- Two of these keep a caliper's slider from lifting off its beam, and carry the circuit board at the right height over the scale.
- Datum: x = 0 at the slider's measuring face, y = 0 the beam's centre line, z = 0 the beam's back. Described for the +y side; the −y side mirrors it.
- Beam: edge at y = 8 with a 0.4 mm chamfer, front at z = 4.0.
- Scale: edge at y = 6.25, top at z = 4.5.
- Slider's rail: top at z = 4.05, out to y = 13, x = 0.6 to 61 (only to 59 on the −y side).
- Board lies on top; wanted gap between board and scale, about 0.16 mm.
- M1.6 clamping screws at y = 10.8: x = 4 and 35.5 on both sides, x = 57.5 on the +y side only.
- A screw head 3.2 mm across hangs from the board at (20.25, 10.8).
- Slides 305 mm on hardened steel. 16,000 a year.

The thickness is the dimension that matters. From the rail to the scale's top is 0.45 mm, and the gap adds 0.16 mm, so the strip is 0.61 mm thick. Phosphor bronze runs well on hardened steel, and a flat strip can be pierced and blanked in one die.

The inner edge stands at y = 6.7. That covers 1.3 mm of the beam, 0.9 mm of it flat inside the chamfer, and stays 0.45 mm clear of the scale. The outer edge is at y = 12.7, just inside the rail's.

Three 1.8 mm holes take the clamping screws. A notch 3.6 mm wide, open to the outside, clears the hanging screw head by 0.2 mm each side.

Being flat, the same piece turned over fits the other rail, so one die makes both. There the hole at x = 57.5 stays empty.

The model, in CadQuery:

```python
"""Wear strip. x and y are as in the brief; z = 0 is the strip's underside, which lies on the rail at the brief's z = 4.05."""

import cadquery as cq

BEAM_W = 16
EDGE = BEAM_W / 2
RELIEF = 0.6
SCREW_Y, HOUSING_X, BOARD_X, COVER_X = 10.8, (4, 35.5), 20.25, 57.5
CLEAR_D = 1.8
HEAD_GAP_W = 3.6
WEAR_T, WEAR_Y, WEAR_END = 0.61, (EDGE - 1.3, 12.7), 59.3


WEAR_OUTLINE = [(RELIEF, WEAR_Y[0]), (WEAR_END, WEAR_Y[0]), (WEAR_END, WEAR_Y[1]),
                (BOARD_X + HEAD_GAP_W / 2, WEAR_Y[1]), (BOARD_X + HEAD_GAP_W / 2, SCREW_Y - HEAD_GAP_W / 2),
                (BOARD_X - HEAD_GAP_W / 2, SCREW_Y - HEAD_GAP_W / 2), (BOARD_X - HEAD_GAP_W / 2, WEAR_Y[1]), (RELIEF, WEAR_Y[1])]

strip = (
    cq.Workplane("XY")
    .polyline(WEAR_OUTLINE).close()
    .extrude(WEAR_T)
    .edges("|Z exc (<Y or >Y)").fillet(1.5)  # bottom of the screw head gap
    .edges("|Z and (<Y or >Y)").fillet(0.5)  # outer corners
    .faces(">Z").workplane(origin=(0, 0, 0))
    .pushPoints([(x, SCREW_Y) for x in (*HOUSING_X, COVER_X)])
    .hole(CLEAR_D)
)

result = strip
```
